This shaft carries the torque of a sewer crawler's camera lift from a bronze worm sector inside the housing to an arm on each side, 60 shafts a year. From the sector's mid-plane, its 16 mm bore runs from −7 to +21 mm, with a 5 mm keyway on the sector's centreline and an M5 dog-point screw at +14 mm, 60° round from the key; on both sides follow a 16 mm plain bush (35.5 to 47.5 mm), a lip seal (to 52.5 mm) and an 8 mm thick arm from 54 mm, with a 12 mm square hole parallel to the arm, which points 135° from the sector's centreline. The torque peaks at 40 N m and one arm may take it all; the housing is one piece, so the shaft is pushed in from one side, and its ends stand in sewage and grit.

Pushing the shaft through both bushes and the sector rules out shoulders, so it is one plain diameter, 15.96 mm, and 123.4 mm long. The end squares are cut into that diameter and turned 45° from the key, to suit the arms. They are the weakest sections in torsion: 40,000 / (0.208 × 11.97³) = 112 MPa, easy for stainless 420 with 600 MPa at yield.

The key carries 40 / 0.008 = 5 kN. A 25 mm key has 20 mm of straight flank standing 2 mm out, so it presses on the bronze with 125 MPa. A shallow hole takes the dog point and fixes the sector sideways.

The shaft is turned, and its seal tracks are induction-hardened and ground against grit. It ends 0.3 mm inside the arms' outer faces, so M6 screws in its ends clamp the arms against the squares' shoulders.

The part in FreeCAD (millimetres):

```python
"""Lift shaft."""

import math
import FreeCAD as App
import Part
from FreeCAD import Vector

PITCH = {1.6: 0.35, 2: 0.4, 2.5: 0.45, 3: 0.5, 4: 0.7, 5: 0.8, 6: 1, 8: 1.25, 10: 1.5}  # ISO 261 coarse
KEY = 5
KEY_DEPTH = 3
LIFT_TOP = 90
ARM_X = 54
ARM_T = 8
SHAFT_D = 16
SHAFT_SQUARE = 12
SHAFT_THREAD = (6, 12)
SECTOR_KEY_LENGTH, SECTOR_KEY_X, SECTOR_SCREW_X, SECTOR_SCREW_ANGLE, DOG_HOLE = 25, 7.5, 14, 60, (3.6, 2.5)  # the set screw's dog centres the sector over the worm


def turned(profile):
    """Revolves a half section of (radius, height) corners."""
    points = [Vector(r, 0, z) for r, z in profile]
    face = Part.Face(Part.makePolygon(points + points[:1]))
    return face.revolve(Vector(0, 0, 0), Vector(0, 0, 1), 360)


def drilled(shape, d, depth, at, direction):
    return shape.cut(Part.makeCylinder(d / 2, depth, at, direction))


def tapped(shape, size, depth, at, direction):
    """A blind thread, drilled on for the tap's lead."""
    pitch = PITCH[size]
    shape = drilled(shape, size, depth, at, direction)
    return drilled(shape, round(size - pitch + 0.001, 1), depth + 1.5 * pitch + 0.1, at, direction)


def key_seat(d, z, length):
    """For a parallel key, on the +x side of a shaft along z."""
    x, r = d / 2 - KEY_DEPTH, KEY / 2
    low, high = z - (length + 0.2) / 2, z + (length + 0.2) / 2
    a, b = Vector(x, -r, low + r), Vector(x, -r, high - r)
    c, e = Vector(x, r, high - r), Vector(x, r, low + r)
    seat = Part.Wire([
        Part.LineSegment(a, b).toShape(),
        Part.Arc(b, Vector(x, 0, high), c).toShape(),
        Part.LineSegment(c, e).toShape(),
        Part.Arc(e, Vector(x, 0, low), a).toShape(),
    ])
    return Part.Face(seat).extrude(Vector(KEY, 0, 0))


SHAFT_END, SHAFT_GROUND_D = ARM_X + ARM_T - 0.3, SHAFT_D - 0.04
SHAFT_PROFILE = [
    (0, -SHAFT_END),
    (SHAFT_GROUND_D / 2 - 0.8, -SHAFT_END),
    (SHAFT_GROUND_D / 2, -SHAFT_END + 0.8),
    (SHAFT_GROUND_D / 2, SHAFT_END - 0.8),
    (SHAFT_GROUND_D / 2 - 0.8, SHAFT_END),
    (0, SHAFT_END),
]
SECTOR_TURN = 180 - LIFT_TOP / 2  # from the arms to the sector's middle


def make_lift_shaft():
    """Its x points to the sector's middle."""
    shaft = turned(SHAFT_PROFILE)
    side = SHAFT_SQUARE - 0.03
    for z in (ARM_X, -ARM_X - ARM_T):
        square = Part.makeBox(side, side, ARM_T, Vector(-side / 2, -side / 2, z))
        square.rotate(Vector(0, 0, 0), Vector(0, 0, 1), -SECTOR_TURN)
        shaft = shaft.cut(Part.makeCylinder(SHAFT_D, ARM_T, Vector(0, 0, z)).cut(square))
    for s in (1, -1):
        shaft = tapped(shaft, *SHAFT_THREAD, Vector(0, 0, s * SHAFT_END), Vector(0, 0, -s))
    shaft = shaft.cut(key_seat(SHAFT_D, SECTOR_KEY_X, SECTOR_KEY_LENGTH))
    angle = math.radians(SECTOR_SCREW_ANGLE)
    x, y = math.cos(angle), math.sin(angle)
    shaft = drilled(shaft, *DOG_HOLE, Vector(x * SHAFT_D / 2, y * SHAFT_D / 2, SECTOR_SCREW_X), Vector(-x, -y, 0))
    return shaft.removeSplitter()


result = make_lift_shaft()
Part.show(result)
```
